Top half of a folding quadcopter's body; 100,000 a year. Origin: body centre, nose to −y, z up from the ground; mm.

- Floor plate, z 10 to 11, 142.7 x 70 with a 58 waist. Screws 1.4 x 5 come up 4.1 through its seats at (±23.3, ±63.5), z 12.2, in 3.24 cups, and at (±26, 0), z 17.9.
- Four arms, 7.8 thick at z 17.4, turn about the first four points on 4.04 to 4.2 bores. They stop straight out and fold in through the sides. Hand load 60 N mm.
- Board needing air: top at z 19.9, screws (±13.5, −40.5). Button 10 above, at (0, −40.5).
- Cell 36 x 25 at (−2.6, 0.5), back at z 20.5. Beside it the mated battery plug, 3.6 x 14 at (19.3, 0), z 11.05 to 17.85, lies loose. Lid pins 2.4 at (±23.5, −11.35), z 12.25.
- Nose, z 17.25: lenses 16.2 x 6 at x ±16.6, camera bezel 6.2 at x 0.
- Tail lamp 3 at (−21, 69.4); roof film 0.05; loose leads 0.6 to 1.2.

Room: 160 x 80 x 17.

The shell has to place everything that hangs from the roof, so I mould it in one piece of ABS with all posts and ribs pointing down. The roof is 0.9 mm thick and the end walls 1 mm.

The sides stay open for the arms. The ends of the nose and tail walls stop the open arms, and lean 3° because the mould's halves shut there. Only the nose windows need a slide.

The hinge posts taper from 4.1 mm to 3.9 mm and end in 3.2 mm spigots for the floor's cups. Screws bite in 1.1 mm pilots. The posts are cored from above against sink marks, and the film covers the holes. It lies 0.15 mm deep inside a 2 mm rim.

Ribs, 1.2 mm thick, rest the cell, keep the lid's pins and pinch the leads in flared slots. Fifteen slots on each side, 1.1 mm wide, let air through.

The model, in build123d:

```python
"""Upper shell."""

from math import radians, tan
from build123d import *

DRAFT = 0.55
LEAN = tan(radians(DRAFT))
SHUT_OFF = 3                                # the draft where a mould's halves shut on each other
WALL = 0.9
PLAY = 0.2                                  # on the diameter of moulded running fits
UP = (Align.CENTER, Align.CENTER, Align.MIN)
CORNERS = [(sx, sy) for sx in (1, -1) for sy in (1, -1)]
BODY_W, BODY_L, BODY_H, CORNER_R, EDGE_R = 70, 145, 14.5, 5, 0.6
WAIST_W, WAIST_FLAT, WAIST_ANGLE, WAIST_R = 58, 18, 42, 5
BELLY = 10
TOP, MIDDLE = BELLY + BODY_H, BELLY + BODY_H / 2
RIM = 2
FOIL_SEAT = 0.15
DECK = TOP - FOIL_SEAT
FLOOR_T = 1
CEILING, FLOOR = DECK - WALL, BELLY + FLOOR_T
END_WALL = 1
RIB, ROOT_R = 1.2, 0.3                      # inner walls at their roots, and the rounding there
GRILLE_X = 23.8
GRILLE_Y = -39.8
GRILLE_W = 5
GRILLE_SLOTS, GRILLE_PITCH, GRILLE_SLOT = 15, 2.2, 1.1
VENT_X, VENT_Y, VENT_W, VENT_L = 4.2, 16.5, 4.2, 16.5
BUTTON_Y = -40.5
BUTTON_D = 10
LENS_X = 16.6
LENS_W = 16.2
LENS_H = 6
BEZEL_D = 6.2
TAIL_LED = (-21, 69.4)
LED_D = 3
LED_FLANGE = 1
LED_L = 5.2
LED_PROUD = 0.4
ARM_Y = 63.5
ARM_Z = 17.4
HINGE_X = 23.3                              # the folded hubs end flush with the side
ROOT_D = 7.8
POST_D = 4
END_PLAY = 0.1
SPIGOT_D = 3.2
SPIGOT_H = 0.6
BAY_X = 22.8
BAY_REAR = 13.5
WAIST_SCREW_X, WAIST_BOSS_Z = 26, 17.9
PILOT_D = 1.1
BOSS_D = 3.2
SHELL_SCREW, BOARD_SCREW = 5, 4
HINGE_SEAT = BELLY + 1.3 + WALL
BOARD_T = 0.8
FLIGHT_L = 30
FLIGHT_Y = -46.7
FLIGHT_Z = 19.1
FLIGHT_SCREW_X = 13.5
CAMERA_W = 8
CELL_W, CELL_L, CELL_T = 25, 36, 7.5                                     # pouch cell 752535, lying across
CELL_ROOM_W, CELL_ROOM_L = CELL_W + 1, CELL_L + 1.4                      # it lies loose, and tips out of the open bay
CELL_PAD_T = 3
CELL_TOP = FLOOR + CELL_PAD_T * 2 / 3 + CELL_T
GUIDE_X, GUIDE_LEAD = BAY_X - PLAY - RIB - 0.1, 0.6                      # inner faces of the bay's end guides, and all guides' lead-in
CELL_X, CELL_Y = CELL_ROOM_L / 2 - GUIDE_X, BAY_REAR - CELL_ROOM_W / 2
FRONT_GUIDE_Y, FRONT_GUIDE_Z = BAY_REAR - CELL_ROOM_W - RIB / 2, 14      # the bay's wall backs it in a crash
PARTITION_X, PARTITION_Z = CELL_ROOM_L - GUIDE_X + RIB / 2, FLOOR + 0.6  # the mated battery plug lies loose beyond it
SOCKET_W = 6.8
SOCKET_L = 9
PLUG_GRIP = 5
PAIR_L = SOCKET_L + PLUG_GRIP
SOCKET_Z = FLOOR + 0.05 + SOCKET_W / 2
LID_PIN_Y = -11.35
LID_PIN_D = 2.4
LID_PIN_L = 1.5
LID_PIN_Z = FLOOR + 0.05 + LID_PIN_D / 2
RAIL_TOP = LID_PIN_Z + LID_PIN_D / 2 + 0.2
MOTOR_WIRE, THIN_WIRE, BATTERY_WIRE, COAX = 0.7, 0.6, 1.2, 1.1           # 28, 30 and 22 AWG, and the antenna's cable
PINCH, CLIP_LEAD, CLIP_W, CLIP_DEPTH = 0.1, 0.3, 3.6, 1.3
ROOF_Z, BATTERY_Z = CEILING - 0.7, CELL_TOP + 0.85                       # the leads' levels over the cell
MOTOR_LANE, THIN_LANE = 5.1, 2.8
LANES = [(-MOTOR_LANE, 2 * MOTOR_WIRE, MOTOR_WIRE), (-THIN_LANE, COAX, COAX), (THIN_LANE, 2 * THIN_WIRE, THIN_WIRE), (MOTOR_LANE, 2 * MOTOR_WIRE, MOTOR_WIRE)]    # x, width, height
COMB_W, COMB_Y = 14, (BAY_REAR - RIB / 2, 44)
NOSE_CLIP_Y = -63
ANTENNA_Y = 68.5
ANTENNA_CLIPS = (-12, 12)
HEADER_FLOOR = 0.45
CRIMP_H = 1.15
MOTOR_SOCKETS = {(sx, sy): (sx * 7.8, -58.4, -90) if sy < 0 else (sx * 12.6, -35.1, 90 + 90 * sx) for sx, sy in CORNERS}
HINGES = [(sx * HINGE_X, sy * ARM_Y) for sx, sy in CORNERS]
WAIST_SCREWS = [(sx * WAIST_SCREW_X, 0) for sx in (1, -1)]
FLIGHT_SCREWS = [(sx * FLIGHT_SCREW_X, BUTTON_Y) for sx in (1, -1)]
OPENING_Y = ARM_Y + ROOT_D / 2 + 0.02       # the ends of the nose and tail walls stop the open arms


def opening_y(z):
    """Where the nose and tail walls end at height z."""
    return OPENING_Y + (ARM_Z - z) * tan(radians(SHUT_OFF))     # the mould's parting steps down along this edge, so it leans


def outline_corners(inset=0):
    """The body's plan as corners (x, y, radius)."""
    x, y, waist = BODY_W / 2 - inset, BODY_L / 2 - inset, WAIST_W / 2 - inset
    flat = WAIST_FLAT / 2 + inset * tan(radians(WAIST_ANGLE / 2))
    mouth = flat + (x - waist) / tan(radians(WAIST_ANGLE))
    quarter = [(waist, flat, WAIST_R + inset), (x, mouth, WAIST_R - inset), (x, y, CORNER_R - inset)]
    half = quarter + [(-u, v, r) for u, v, r in reversed(quarter)]
    return half + [(-u, -v, r) for u, v, r in half]


def outline(inset=0):
    corners = outline_corners(inset)
    with BuildSketch() as plan:
        Polygon(*[(x, y) for x, y, _ in corners], align=None)
        for x, y, radius in corners:
            fillet(plan.vertices().sort_by_distance((x, y, 0))[0], radius)
    return plan.sketch


def level(z):
    return Plane.XY.offset(z)


def roots(builder, z, way):
    """The edges at which walls and bosses rise (way 1) or hang (way -1) from the plate's face at z."""
    plate = builder.faces().filter_by(Plane.XY).filter_by_position(Axis.Z, z - 0.01, z + 0.01).sort_by(SortBy.AREA)[-1]
    rising = builder.faces().filter_by(lambda face: way * (face.center().Z - z) > 0.5).edges()
    return [edge for edge in plate.edges() if edge in rising]


def clip_slot(width, floor, tip):
    """Corners (across, z) of the slot for leads that are so wide together; it flares at the rib's tip."""
    half = width * (1 - PINCH) / 2
    side = [(half + CLIP_LEAD, tip), (half + (floor - tip) * LEAN, tip + CLIP_LEAD), (half, floor)]
    return side + [(-u, z) for u, z in reversed(side)]


def nose_windows():
    with BuildSketch() as windows:
        with Locations((LENS_X, MIDDLE), (-LENS_X, MIDDLE)):
            SlotOverall(LENS_W + 0.1, LENS_H + 0.1)
        with Locations((0, MIDDLE)):
            Circle(BEZEL_D / 2 + 0.05)
    return Plane.XZ.offset(BODY_L / 2) * windows.sketch


LENS_COLLAR = LED_L - LED_FLANGE
BEZEL_WALL = 1.2
BEZEL_W = CAMERA_W + 0.1 + 2 * BEZEL_WALL

socket_level = FLIGHT_Z - HEADER_FLOOR - CRIMP_H / 2
motor_clips = [(MOTOR_SOCKETS[sx, -1][0], NOSE_CLIP_Y) for sx in (1, -1)]
front_guides = [(s * (COMB_W / 2 + 5), FRONT_GUIDE_Y) for s in (1, -1)]
end_guides = [(-GUIDE_X - RIB / 2, CELL_Y + s * 6) for s in (1, -1)]
plug_guides = [(GUIDE_X + RIB / 2, s * 4.5) for s in (1, -1)]
keepers = [(s * (BAY_X + LID_PIN_L / 2), LID_PIN_Y) for s in (1, -1)]
with BuildPart() as shell:
    extrude(level(BELLY) * outline(), BODY_H, taper=DRAFT)
    fillet(shell.faces().sort_by(Axis.Z)[-1].edges(), EDGE_R)
    extrude(level(DECK) * outline(RIM), FOIL_SEAT, mode=Mode.SUBTRACT)
    with BuildSketch(level(BELLY)):
        RectangleRounded(BODY_W - 2 * END_WALL, BODY_L - 2 * END_WALL, CORNER_R - END_WALL)
    extrude(amount=CEILING - BELLY, taper=DRAFT, mode=Mode.SUBTRACT)
    # Both sides are open for the arms
    with BuildSketch(Plane.YZ):
        Polygon(*[(s * opening_y(z), z) for s, z in ((-1, BELLY), (1, BELLY), (1, CEILING), (-1, CEILING))], align=None)
    extrude(amount=BODY_W, both=True, mode=Mode.SUBTRACT)
    # Hinge posts and screw bosses
    for places, d, end in ((HINGES, POST_D + 0.1, HINGE_SEAT + SPIGOT_H + END_PLAY), (WAIST_SCREWS, BOSS_D, WAIST_BOSS_Z), (FLIGHT_SCREWS, BOSS_D, FLIGHT_Z + BOARD_T)):
        with BuildSketch(level(CEILING)):
            with Locations(*places):
                Circle(d / 2)
        extrude(amount=end - CEILING, taper=DRAFT)
    with Locations(*[(x, y, HINGE_SEAT) for x, y in HINGES]):
        Cylinder(SPIGOT_D / 2, SPIGOT_H + END_PLAY, align=UP)
    chamfer(shell.edges().filter_by(GeomType.CIRCLE).filter_by_position(Axis.Z, HINGE_SEAT - 0.01, HINGE_SEAT + 0.01), 0.3)
    for places, end, depth in ((HINGES, HINGE_SEAT, SHELL_SCREW), (WAIST_SCREWS, WAIST_BOSS_Z, CEILING - WAIST_BOSS_Z), (FLIGHT_SCREWS, FLIGHT_Z + BOARD_T, BOARD_SCREW - 0.25)):
        with Locations(*[(x, y, end) for x, y in places]):
            Cylinder(PILOT_D / 2, depth, align=UP, mode=Mode.SUBTRACT)
    with BuildSketch(level(DECK)):
        with Locations(*HINGES):
            Circle(POST_D / 2 - WALL)
    extrude(amount=HINGE_SEAT + SHELL_SCREW + WALL - DECK, taper=DRAFT, mode=Mode.SUBTRACT)
    # Ribs that hang from the top
    for places, size, end in (
            ([(x, FLIGHT_Y - FLIGHT_L / 2) for x, _ in motor_clips], (RIB, 2.2), FLIGHT_Z + BOARD_T),                            # rests for the flight board
            ([(TAIL_LED[0] + s * (LED_D + RIB + 0.1) / 2, TAIL_LED[1]) for s in (1, -1)], (RIB, 1.6), TOP + LED_PROUD - LENS_COLLAR),   # seat of the tail light
            ([(CELL_X + s * 12, CELL_Y) for s in (1, -1)], (RIB, 12), CELL_TOP),                                                 # the cell's back rests
            (front_guides, (11, RIB), FRONT_GUIDE_Z),
            (end_guides, (RIB, 5), RAIL_TOP),                                                                                    # the lid shuts on these
            (plug_guides, (RIB, 2), RAIL_TOP),
            ([(PARTITION_X, 0)], (RIB, PAIR_L + 2 * (PLAY + RIB)), PARTITION_Z),
            ([(PARTITION_X + RIB, 0)], (3 * RIB, RIB), SOCKET_Z + SOCKET_W / 2 + PLAY),                                          # the battery plug's rest
            ([(PARTITION_X + RIB / 2 + 0.2, s * (PAIR_L / 2 + PLAY + RIB / 2)) for s in (1, -1)], (RIB, RIB), PARTITION_Z),      # and its end stops
            (keepers, (RIB + 0.1, LID_PIN_D + PLAY), LID_PIN_Z + LID_PIN_D / 4),                                                 # keepers of the lid's pins
            ([(0, FRONT_GUIDE_Y)], (COMB_W, RIB), BATTERY_Z - CLIP_DEPTH),                                                       # combs and clips for the leads
            ([(0, y) for y in COMB_Y], (COMB_W, RIB), ROOF_Z - CLIP_DEPTH),
            (motor_clips, (CLIP_W, RIB), socket_level - CLIP_DEPTH),
            ([(x, ANTENNA_Y) for x in ANTENNA_CLIPS], (RIB, CLIP_W - 0.4), ROOF_Z - CLIP_DEPTH)):
        with BuildSketch(level(CEILING)):
            with Locations(*places):
                Rectangle(*size)
        extrude(amount=end - CEILING, taper=DRAFT)
    fillet(roots(shell, CEILING, -1), ROOT_R)
    # Lead-ins on the guides, and the cradles in which the lid's pins lie while the shells are closed
    for corner in (*[(x, y + RIB / 2, FRONT_GUIDE_Z) for x, y in front_guides], *[(x + RIB / 2, y, RAIL_TOP) for x, y in end_guides], (PARTITION_X - RIB / 2, 0, PARTITION_Z)):
        chamfer(min(shell.edges(), key=lambda edge: (edge.center() - corner).length), GUIDE_LEAD)
    with Locations(*[(x, y, LID_PIN_Z) for x, y in keepers]):
        Cylinder((LID_PIN_D + PLAY) / 2, LID_PIN_L, rotation=(0, 90, 0), mode=Mode.SUBTRACT)
    # Slots for the leads
    slots = [(x, FRONT_GUIDE_Y, 0, width, ROOF_Z + high / 2, BATTERY_Z) for x, width, high in LANES]
    slots += [(0, FRONT_GUIDE_Y, 0, 2 * BATTERY_WIRE, BATTERY_Z + BATTERY_WIRE / 2, BATTERY_Z)]
    slots += [(x, y, 0, width, ROOF_Z + high / 2, ROOF_Z) for y in COMB_Y for x, width, high in LANES]
    slots += [(x, y, 0, 2 * MOTOR_WIRE, socket_level + MOTOR_WIRE / 2, socket_level) for x, y in motor_clips]
    slots += [(x, ANTENNA_Y, 90, COAX, ROOF_Z + COAX / 2, ROOF_Z) for x in ANTENNA_CLIPS]
    with BuildPart(mode=Mode.SUBTRACT):
        for x, y, turn, width, floor, lowest in slots:
            with BuildSketch(Plane(Pos(x, y) * Rot(0, 0, turn) * Rot(90, 0, 0))):
                Polygon(*clip_slot(width, floor, lowest - CLIP_DEPTH), align=None)
            extrude(amount=RIB / 2 + ROOT_R, both=True)
    # Two pads behind the nose clock the bezel's square flange, and with it the camera
    with Locations(*[(s * (BEZEL_W / 2 - 1 - RIB / 2), END_WALL - BODY_L / 2, MIDDLE + BEZEL_W / 2 + 0.01) for s in (1, -1)]):
        Box(RIB, BEZEL_WALL + 0.2, CEILING - MIDDLE - BEZEL_W / 2, align=(Align.CENTER, Align.MIN, Align.MIN))
    # Button, tail light, grilles and vent
    with BuildSketch(level(CEILING)):
        with Locations((0, BUTTON_Y)):
            Circle((BUTTON_D + PLAY) / 2)
        with Locations(TAIL_LED):
            Circle(LED_D / 2 + 0.03)
        with Locations((GRILLE_X, GRILLE_Y), (-GRILLE_X, GRILLE_Y)):
            with GridLocations(0, GRILLE_PITCH, 1, GRILLE_SLOTS):
                Rectangle(GRILLE_W - 1, GRILLE_SLOT)
        with Locations((VENT_X, VENT_Y)):
            with GridLocations(0, VENT_L / 2, 1, 2):
                RectangleRounded(VENT_W - 1, VENT_L / 2 - 1.2, 0.5)
    extrude(amount=TOP - CEILING, mode=Mode.SUBTRACT)
    extrude(nose_windows(), 2 * END_WALL, dir=(0, 1, 0), mode=Mode.SUBTRACT)

result = shell.part
```
